The last stretch of a flugelhorn's tube opens out to the bell mouth. It is joined to the end of the bell bow, which is the datum for lengths.

- The bow ends at 58.8 mm outside and 57.8 mm inside, its radius growing 1 mm in 8.
- For tone and tuning, the middle of the wall passes through diameters of 66.4, 80.6, 98 and 122 mm at 23, 47, 61.5 and 71.5 mm from the bow's end.
- The mouth lies about 77 mm from the bow's end. The case takes up to 175 mm across.
- A hoop of 2.5 mm wire, 151.5 mm across on its centre line, is to be held in the edge to stiffen it against knocks.
- The outside should run on from the bow without a visible step.
- Light, and resistant to sweat. 400 a year.

The shape is round and only ever widens, so it can be spun from a flat disc and drawn off its former. C260 brass sheet, 0.5 mm thick, stands the stretching in three stages and keeps the bell light. Sweat tarnishes bare brass and slowly draws out its zinc, so the bell is given a clear lacquer once it is soldered and dressed. The lacquer must cure below the solder's melting point, and be renewed where it wears through.

At the throat the flare laps 4 mm into the bow. Its outside there is at most 57.7 mm, against the bow's 57.8 mm, which leaves a thin gap for solder. Over the next 1.5 mm the wall steps out by its own thickness and the solder gap, and from there the outside follows the bow's line. The step leaves a groove round the joint, 1.5 mm wide and 0.55 mm deep at the bow's end, which would show. It is filled with solder as the joint is made, and dressed flush with the brass on both sides. That leaves a grey line up to 1.5 mm wide under the lacquer, but no step. The model shows the flare before soldering, with the groove open.

The thin edge would dent and could cut a hand. It is rolled 280° round the wire hoop, far enough to trap it. With the wire and one wall outside it, the mouth measures 155 mm across, well within the case. The rolling is done after spinning, with the hoop in place.

The model, in CadQuery:

```python
"""Bell flare."""

import math

import cadquery as cq

WALL = 0.5
PLAY = 0.05
BELL_D = ((0, 16.2), (17, 16.4), (55, 17.4), (100, 18.6), (170, 20.2), (260, 23.7), (360, 29.2), (440, 35),
          (520, 42.3), (570, 48.4), (600, 54), (621, 58.8))
FLARE = ((33.2, 23), (40.3, 47), (49, 61.5), (61, 71.5))  # radius, height; spun apart and soldered into the bow
FLARE_LAP, JOGGLE = 4, 1.5  # the throat steps in by one wall and the solder gap, and nests in the bow; solder fills the groove
FLARE_L, FLARE_SLOPE, MOUTH_D, RIM_WIRE = 76.5, 0.125, 155, 2.5
RIM_ROLL = 280
RIM_HEM = 7
RIM_R, ROLL_R = (MOUTH_D - RIM_WIRE) / 2 - WALL, (RIM_WIRE + WALL) / 2


def flare_line():
    """The middle of the flare's wall, from the top of its lap in the bow up to the rim."""
    slope, flush = cq.Vector(FLARE_SLOPE, 1), cq.Vector((BELL_D[-1][1] - WALL) / 2, 0)
    nested = flush - cq.Vector(WALL + PLAY, 0)
    shoulder = flush + slope * JOGGLE
    joggle = cq.Edge.makeSpline([nested, shoulder], tangents=[slope, slope])
    flare = cq.Edge.makeSpline(
        [shoulder, *(cq.Vector(*p) for p in FLARE), cq.Vector(RIM_R, FLARE_L)],
        tangents=[slope, cq.Vector(1, 0)],
    )
    return joggle, flare


def wall_side(offset):
    """Points along one side of the wall; a positive offset is the bore side."""
    joggle, flare = flare_line()
    stations = [(joggle, i / 24) for i in range(24)]
    stations += [(flare, (i / 80) ** 2) for i in range(81)]  # closest together next to the joggle
    points = []
    for edge, t in stations:
        p, d = edge.positionAt(t), edge.tangentAt(t).normalized()
        points.append((p.x - d.y * offset, p.y + d.x * offset))
    return points


def lap_end(point):
    """The low end of the straight lap below a point."""
    return point[0] - FLARE_SLOPE * FLARE_LAP, point[1] - FLARE_LAP


def roll_point(radius, angle):
    """A point on the rim's roll, turned by an angle from its top."""
    a = math.radians(90 - angle)
    return RIM_R + radius * math.cos(a), FLARE_L - ROLL_R + radius * math.sin(a)


rolled = True

bore, back = wall_side(WALL / 2), wall_side(-WALL / 2)

profile = (
    cq.Workplane("XZ")
    .moveTo(*lap_end(bore[0]))
    .lineTo(*bore[0])
    .spline(bore[1:], tangents=[(FLARE_SLOPE, 1), (1, 0)], scale=False, includeCurrent=True)
)
if rolled:
    outer, inner = ROLL_R + WALL / 2, ROLL_R - WALL / 2
    profile = (
        profile.threePointArc(roll_point(outer, RIM_ROLL / 2), roll_point(outer, RIM_ROLL))
        .lineTo(*roll_point(inner, RIM_ROLL))
        .threePointArc(roll_point(inner, RIM_ROLL / 2), back[-1])
    )
else:
    profile = (
        profile.lineTo(RIM_R + RIM_HEM, FLARE_L + WALL / 2)
        .lineTo(RIM_R + RIM_HEM, FLARE_L - WALL / 2)
        .lineTo(*back[-1])
    )

result = (
    profile.spline(back[-2::-1], tangents=[(-1, 0), (-FLARE_SLOPE, -1)], scale=False, includeCurrent=True)
    .lineTo(*lap_end(back[0]))
    .close()
    .revolve(360, (0, 0, 0), (0, 1, 0))
)
```
